A lift in a dispenser raises its deck by 51 mm, and a skirt that rides with the deck must keep spills and fingers out of the mechanism.

Datum: the lift's middle, and the deck's underside; z up.

- Deck: a groove 8 deep round an island of 155.8 × 89.8 with corner radius 3.5; the groove's outside is 166 × 100. An M3 set screw on each short side, at z 5, presses the skirt inward against a pad on the island, which reaches x ±78.45.
- A fixed sleeve inside, 152 × 88, with screw heads to x ±77.7. Its top is at z −1 with the lift down, −52 with it up; the skirt's front and sides must always overlap it by 20.
- Fixed base: 154 × 89 with corner radius 4, top at z −75 with the lift down.
- The bench is then at z −95.
- A flat plate, 135 wide, closes the back round the lift's arm and becomes one with the skirt.
- Salt solutions, ethanol, bare hands.

100 a year.

The skirt slides past the fixed sleeve's screw heads with under 1 mm to spare, so it has to be thin and true. It is 1 mm stainless 304, bent four times from one laser-cut strip. Outside it is 159 × 93 mm. Inside, 157 × 91 mm, it clears the sleeve's screw heads by 0.8 mm and the base by 1 mm.

It is 85 mm high: 8 mm stand in the deck's groove, and the rest reaches down to z −77. With the lift up it still overlaps the sleeve by 25 mm. With the lift down, the brief's bench at z −95 would be only 18 mm below the edge. That is 7 mm too little: the edge could crush a finger that lies under it, and ISO 13854 asks for 25 mm. A skirt 7 mm shorter would overlap the sleeve by only 18 mm. So the feet's designer is asked for feet that stand 7 mm taller under the dispenser's weight: the bench is then at z −102, 25 mm below the edge. The hood's designer is asked for a crown 7 mm flatter, which keeps the dispenser's height and still clears the pump motors by 6 mm.

The strip's ends turn in behind and stop 135 mm apart. This gap lets the bending tool out, which a closed box would trap, and takes the back plate, which is welded in. The corners have a 4 mm outside radius. Polishing removes the weld seams and the sharp lower edge that hands meet.

CAD program (build123d, mm):

```python
"""Shroud. Built up from its lower edge, which lies at z -77 from the brief's datum; DECK_Z and SHROUD_Z count from the bench."""

from build123d import *

UP = (0, 0, 1)
DECK_Z = 102  # on the taller feet
SHROUD_W, SHROUD_D, SHROUD_Z, SHROUD_R, SKIN = 159, 93, 25, 4, 1  # ISO 13854 asks for 25 under the edge, for fingers
SHROUD_SUNK = 8
SHROUD_GAP = 135
SHROUD_H = DECK_Z + SHROUD_SUNK - SHROUD_Z


def bent_strip(plane, path, t, r):
    """The section of a sheet of thickness t along a path through its middle, bent to the inside radius r."""
    with BuildSketch(plane) as section:
        with BuildLine():
            FilletPolyline(*path, radius=r + t / 2)
        trace(line_width=t)
    return section.sketch


x, y, gap = (SHROUD_W - SKIN) / 2, (SHROUD_D - SKIN) / 2, SHROUD_GAP / 2
with BuildPart() as shroud:
    extrude(bent_strip(Plane.XY, [(-gap, y), (-x, y), (-x, -y), (x, -y), (x, y), (gap, y)], SKIN, SHROUD_R - SKIN), amount=SHROUD_H, dir=UP)

result = shroud.part
```
